This bracket holds the electronics of a climbing printer, about 0.16 kg with their fan, upright behind its lower carriage, where users reach the plugs from the rear. From the column's axis (x forward) and the carriage's mid-height, it screws to the face x = -87 at y = ±14, z = 0. A Mega 2560 board has its back at x = -96, its corner at y = -52, z = 14.3, its long side along y, and its holes at (y, z) = (14, 6.7), (14, -21.3), (38.2, -36.5) and (44.5, 11.8); below it, a 76 x 52 mm board at the same depth is centred on y = 41, z = -67, with holes 68 x 44 mm apart. The motor drivers' board is plugged onto the Mega from the rear and reaches up to z = 21.5, which the bracket must clear. A 40 mm fan, holes on a 32 mm square, must blow down over the motor drivers, centred on x = -122, y = -2. Two a year, indoors.

Everything faces the rear, so one printed PETG piece can carry both boards and the fan. It is printed on its back: bosses and fan shelf then rise from the bed without supports. Only the fan's round opening needs some, under its crown: it lies down in the print, and overhangs there by more than 45° over a width of 27 mm.

The panel is 4 mm thick. Bosses 5 mm high bring both boards to x = -96 and keep their solder joints off the plastic. The Mega board reaches 28 mm past the panel's near edge and has no screws there, so two plain bosses at y = -20 back it up when a plug is pushed in.

The panel steps sideways below z = -40 to follow the lower board, which saves a full rectangle of plastic. The shelf is 6 mm thick with a 37.6 mm opening, and the fan sits on top and blows down through it. The fan's pilot holes lie down in the print, so they are drilled out afterwards.

The part in CadQuery (millimetres):

```python
"""Board bracket."""

import cadquery as cq

BOTH = (-1, 1)
M3_CLEAR = 3.4
ST29_PILOT = 2.3
CORE_REAR = -87
BOARD_FAN_SIDE, BOARD_FAN_PITCH, BOARD_FAN_BORE = 40, 32, 37.6
PANEL_T, PANEL_Y, PANEL_Z, PANEL_SCREW_Y, SHELF_T = 4, (-24, 48), (-40, 29), 14, 6
MEGA = cq.Vector(-96, -52, 14.3)  # the corner beside its supply socket, on its back
MEGA_HOLES = [(66.04, 7.62), (66.04, 35.56), (90.17, 50.8), (96.52, 2.54)]  # Mega 2560 hole pattern
BOARD_FAN_AT = (-122, -2)
SUPPLY = cq.Vector(-96, 41, -67)  # the servos' supply and current shunts, and the heater's fuse and cut-off
SUPPLY_SIZE, SUPPLY_HOLES = (76, 52), [(a * 34, b * 22) for a in BOTH for b in BOTH]

back = CORE_REAR - PANEL_T
(x, y), reach = BOARD_FAN_AT, BOARD_FAN_SIDE / 2 + 2
mega = [(MEGA.y + a, MEGA.z - b) for a, b in MEGA_HOLES]
supply = [(SUPPLY.y - a, SUPPLY.z + b) for a, b in SUPPLY_HOLES]
supply_y = (SUPPLY.y - SUPPLY_SIZE[0] / 2, SUPPLY.y + SUPPLY_SIZE[0] / 2)
supply_bottom = SUPPLY.z - SUPPLY_SIZE[1] / 2

panel = (
    cq.Workplane("YZ", origin=(back, 0, 0))
    .polyline([
        (PANEL_Y[0], PANEL_Z[0]),
        (supply_y[0], PANEL_Z[0]),
        (supply_y[0], supply_bottom),
        (supply_y[1], supply_bottom),
        (supply_y[1], PANEL_Z[0]),
        (PANEL_Y[1], PANEL_Z[0]),
        (PANEL_Y[1], PANEL_Z[1]),
        (PANEL_Y[0], PANEL_Z[1]),
    ])
    .close()
    .extrude(PANEL_T)
)
shelf = (
    cq.Workplane("XY", origin=(x - reach, y - reach, PANEL_Z[1] - SHELF_T))
    .box(back - (x - reach), 2 * reach, SHELF_T, centered=False)
)
mega_bosses = (
    cq.Workplane("YZ", origin=(back, 0, 0))
    .pushPoints(mega + [(PANEL_Y[0] + 4, MEGA.z - b) for b in (12, 42)])
    .circle(6.5 / 2)
    .extrude(MEGA.x - back)
)
supply_bosses = (
    cq.Workplane("YZ", origin=(back, 0, 0))
    .pushPoints(supply)
    .circle(6.5 / 2)
    .extrude(SUPPLY.x - back)
)

bracket = (
    panel.union(shelf).union(mega_bosses).union(supply_bosses)
    .copyWorkplane(cq.Workplane("YZ", origin=(CORE_REAR, 0, 0)))
    .pushPoints(mega + supply)
    .hole(ST29_PILOT, CORE_REAR - MEGA.x)
    .copyWorkplane(cq.Workplane("YZ", origin=(CORE_REAR, 0, 0)))
    .pushPoints([(s * PANEL_SCREW_Y, 0) for s in BOTH])
    .hole(M3_CLEAR, PANEL_T)
    .copyWorkplane(cq.Workplane("XY", origin=(x, y, PANEL_Z[1])))
    .pushPoints([(0, 0)])
    .hole(BOARD_FAN_BORE, SHELF_T)
    .copyWorkplane(cq.Workplane("XY", origin=(x, y, PANEL_Z[1])))
    .rarray(BOARD_FAN_PITCH, BOARD_FAN_PITCH, 2, 2)
    .hole(ST29_PILOT, SHELF_T)
)

result = bracket
```
